A hand clamp for a glass ball joint closes when its two handles are forced apart, and this part does the forcing. An M4 stainless stud stands on the lower handle, with a 2 mm nut at its root. The upper handle's inner face is 18.4 mm above the lower one's when the clamp is shut, and the stud passes it through a slot 4.4 mm wide. To open the clamp, the upper handle must be able to drop 4.8 mm at the stud. A light coil spring, 11 mm outside and 9.2 mm inside, also pushes the upper handle up and needs a seat. Fingers apply up to 0.3 N m, which gives about 375 N along the stud. The handles are 20 mm wide. Gas pressure must never be able to open the joint. Supply 400 a year.

A spring alone would give way to the gas, so the nut itself must become a solid prop. I turn it in one piece from C360 brass, which runs well on a stainless stud, and nickel plate it.

The lower part is a knurled disc, 16 mm across and 4 mm high, so 0.3 N m needs about 19 N at each of two fingers. Above it rises a 7 mm sleeve, 6.8 mm long. The sleeve spans the 4.4 mm slot and bears on the handle at both sides. Under 375 N the two strips of its end that bear beside the slot, together about 6 mm², carry about 60 MPa, which brass stands. The spring fits round the sleeve and sits on the disc.

The nut is 10.8 mm high in all. In the 16.4 mm between the root nut and the shut upper handle, that leaves 5.6 mm of travel, or eight turns, against the 4.8 mm needed to open.

The model, in CadQuery:

```python
"""Clamp nut. Knurled. Run up, its sleeve bears under the upper handle, so that the gas cannot part the jaws."""

import cadquery as cq

COARSE = {3: 0.5, 4: 0.7, 5: 0.8}  # ISO 261
STUD_D = 4
JAW_LOW, JAW_HIGH = -15, 3.4  # inner faces of the jaws
CLAMP_NUT_H, CLAMP_NUT_D = 4, 16
LOCK_SLEEVE_D, LOCK_TURNS, STUD_NUT_H = 7, 8, 2
CLAMP_NUT_Z = JAW_LOW + STUD_NUT_H + LOCK_TURNS * COARSE[STUD_D]

top = JAW_HIGH - CLAMP_NUT_Z
nut = cq.Workplane("XY").circle(CLAMP_NUT_D / 2).extrude(CLAMP_NUT_H).edges("%CIRCLE").chamfer(0.5)
sleeve = (
    cq.Workplane("XY")
    .workplane(offset=CLAMP_NUT_H)
    .circle(LOCK_SLEEVE_D / 2)
    .extrude(top - CLAMP_NUT_H)
    .faces(">Z")
    .edges()
    .chamfer(0.3)
)
bore = cq.Workplane("XY").circle(STUD_D / 2).extrude(top)

result = nut.union(sleeve).cut(bore)
```
